Cables enter the electronics box of a robotic mower through four notches in its walls, and each entry must keep out splashes and damp.
- The wall is 2 mm thick. A notch is 24 mm wide and 12 mm deep, open at the top, where a foam gasket under the lid presses down.
- Three cables cross each notch at half its depth: one of 4.5 mm, 6.8 mm to one side of the middle, and two of 3 mm, 0.5 and 6.5 mm to the other side.
- The cables arrive with their plugs already fitted, and the plugs are too big for the cable holes.
- The lid has to lift off for service with every plug in place.
- The seal must stay in the wall when a cable is tugged.
- The purchasing side wants few different parts. At 30,000 mowers a year, 120,000 notches are to be sealed.

Finished cables cannot be threaded, so the seal is split through the cables' axes. They are laid on one half and covered with the other. Each half is 6 mm high, half the notch's depth, and the same piece serves below and above: turned over about its long axis, its grooves meet their partners. One mould makes them all.

TPE is soft enough to seal and is injection moulded quickly. The grooves are 4.05 and 2.7 mm, a tenth smaller than the cables, so they are squeezed all round.

The piece is 29 mm long and 5.5 mm thick. A slot of 1.9 mm in each end grips the 2 mm wall and holds the seal against a tug. Between the slots it measures 25.2 mm, so the 24 mm notch squeezes it by 0.6 mm on each side. Its top ends level with the wall, where the gasket closes on it.

The model, in CadQuery:

```python
"""Cable seal. Half of a split grommet. Finished cables are laid on one half and covered with the other, so that the lid lifts off with every plug in place."""

import cadquery as cq

DRAFT = 1
BOX_Z = 122
BOX_WALL, CABLE_Z, THICK_CABLE, THIN_CABLE = 2, 116, 4.5, 3
BOX_NOTCH, BOX_SEAL, SEAL_GROOVES = 24, (5.5, 29), [(6.8, THICK_CABLE), (-0.5, THIN_CABLE), (-6.5, THIN_CABLE)]


def rib(length, width, z0, z1, at=(0, 0), draft=DRAFT):
    """A rib of that size at its root z0, which narrows toward z1."""
    return cq.Workplane("XY", origin=(*at, z0)).rect(length, width).extrude(z1 - z0, taper=draft)


height = BOX_Z - CABLE_Z
seal = rib(*BOX_SEAL, 0, -height)
for side in (-1, 1):
    seal = seal.cut(rib(BOX_WALL - 0.1, 6, -height, 0, (0, side * (BOX_NOTCH / 2 + 3.6))))
for y, d in SEAL_GROOVES:
    seal = seal.cut(cq.Workplane("YZ").moveTo(y, 0).circle(0.9 * d / 2).extrude(20, both=True))

result = seal
```
